The user of a surveying telescope focuses by turning this ring with the fingertips, often in gloves, through nine and a half turns from stop to stop.

Distances run toward the eye from the shoulder of the brass sleeve that it drives.
- Sleeve: 34 mm shoulder at 0, then a seat of 30.03 mm diameter, 2.8 mm long
- Fixed eyepiece housing: 55 mm diameter, from 2.8 to 17.8 mm; the ring turns round it without touching
- Telescope's rear wall at −2.2 mm; a felt seal, 42 × 34.6 mm, needs a flat face on the ring
- Largest diameter 66 mm
- Rain, dust, cold
- 2,000 a year; the tool opens along the axis

The grip has to lie outside a fixed 55 mm housing while the drive lies in front of it, so the ring is a shallow cup. Its floor is 2.5 mm thick with a 30.15 mm hole, and is bonded onto the sleeve's seat against the shoulder. That leaves 0.3 mm to the housing behind. The front of the floor is flat for the felt.

A press fit can't be relied on to drive the sleeve. A 30 mm hole would have 0.03 mm of interference, but a moulded hole of this size varies by about ±0.1 mm, and 30 °C of warming opens it 0.045 mm more than the brass grows. At 30.15 mm the hole slides over the seat even when it is moulded 0.1 mm small, and a toughened two-part epoxy bonds the ring to seat and shoulder. It cures before the housing goes on.

The cup's bore starts at 55.7 mm, 0.35 mm clear all round, and opens toward the eye by 1 degree of draft. Play at the seat, with the hole moulded 0.1 mm large, can take 0.11 mm of that on one side.

Outside it is 62 mm wide and 14.8 mm long. Sixty shallow grooves, 0.45 mm deep, give wet or gloved fingers a hold. They run along the axis with 2 degrees of taper, so a plain two-plate mould releases them. A smooth cone ends the grip.

PC-ABS is tough in the cold and leaves the mould in its final colour.

CAD program (build123d, mm):

```python
"""Focus ring. Its z runs toward the eye, from the face next to the telescope."""

import math
from build123d import *

DRAFT = 1  # degrees
FOCUS_THREAD = (30, 2)
SEAT_ROOM = 0.15  # opens the hole to 30.15, for epoxy on the sleeve's seat of 30.03
FOCUS_RING_D, FOCUS_RING_Y = 62, (-53.2, -68)
RETICLE_COVER_D = 55
UP = Vector(0, 0, 1)


def slope(length, degrees=DRAFT):
    return abs(length) * math.tan(math.radians(degrees))


def polar(radius, degrees):
    return radius * math.cos(math.radians(degrees)), radius * math.sin(math.radians(degrees))


def outline(corners, inset=0.0):
    """A closed wire through corners (u, v, radius), anticlockwise, moved inward by inset."""
    points, ends = [Vector(u, v) for u, v, _ in corners], []
    for k, point in enumerate(points):
        come, go = (point - points[k - 1]).normalized(), (points[(k + 1) % len(points)] - point).normalized()
        turn = math.atan2(come.cross(go).Z, come.dot(go))
        inward, side = UP.cross(come + go).normalized(), math.copysign(1, turn)
        point += inward * (inset / math.cos(turn / 2))
        radius = corners[k][2] and max(corners[k][2] - side * inset, 0.3)
        reach = radius * math.tan(abs(turn) / 2)
        ends.append((point - come * reach, point + inward * (side * radius * (1 / math.cos(turn / 2) - 1)), point + go * reach, radius))
    edges = []
    for k, (start, middle, end, radius) in enumerate(ends):
        edges += [Edge.make_three_point_arc(start, middle, end)] if radius else []
        edges.append(Edge.make_line(end, ends[(k + 1) % len(ends)][0]))
    return Wire(edges)


def drafted(corners, start, end, inset=0.0, draft=DRAFT, plane=Plane.XY, top=None):
    """A solid over an outline, from height start to height end; it narrows by the draft, and may run into other corners at its top."""
    wires = [outline(corners, inset), outline(top or corners, inset + math.copysign(slope(end - start, abs(draft)), draft))]
    return Solid.make_loft([plane.offset(h) * w for h, w in zip((start, end), wires)], ruled=True)


def peg(at, start, end, d, draft=0.0, plane=Plane.XY):
    """A round pin of diameter d at height start; it narrows by the draft toward end."""
    base = Plane(plane.from_local_coords((*at, start)), z_dir=plane.z_dir * (end - start))
    if not draft:
        return Solid.make_cylinder(d / 2, abs(end - start), base)
    return Solid.make_cone(d / 2, d / 2 - math.copysign(slope(end - start, abs(draft)), draft), abs(end - start), base)


def cut(*solids):
    add(list(solids), mode=Mode.SUBTRACT)


def fluted(d, count, depth, start, end):
    """A ribbed grip that narrows by two degrees toward end."""
    def ribs(size):
        return [(*polar(size / 2 - low * depth, (k + part) * 360 / count), 0) for k in range(count) for part, low in ((0, 0), (0.4, 0), (0.62, 1), (0.78, 1))]
    return drafted(ribs(d), start, end, draft=0, top=ribs(d - 2 * slope(end - start, 2)))


length = FOCUS_RING_Y[0] - FOCUS_RING_Y[1]
with BuildPart() as grip:
    add(fluted(FOCUS_RING_D, 60, 0.45, 0, length - 3))
    add(Solid.make_cone(FOCUS_RING_D / 2 - 1, FOCUS_RING_D / 2 - 1.7, 3, Plane.XY.offset(length - 3)))
    cut(peg((0, 0), 2.5, length + 1, RETICLE_COVER_D + 0.7, -DRAFT), peg((0, 0), -1, 3, FOCUS_THREAD[0] + SEAT_ROOM))

result = grip.part
```
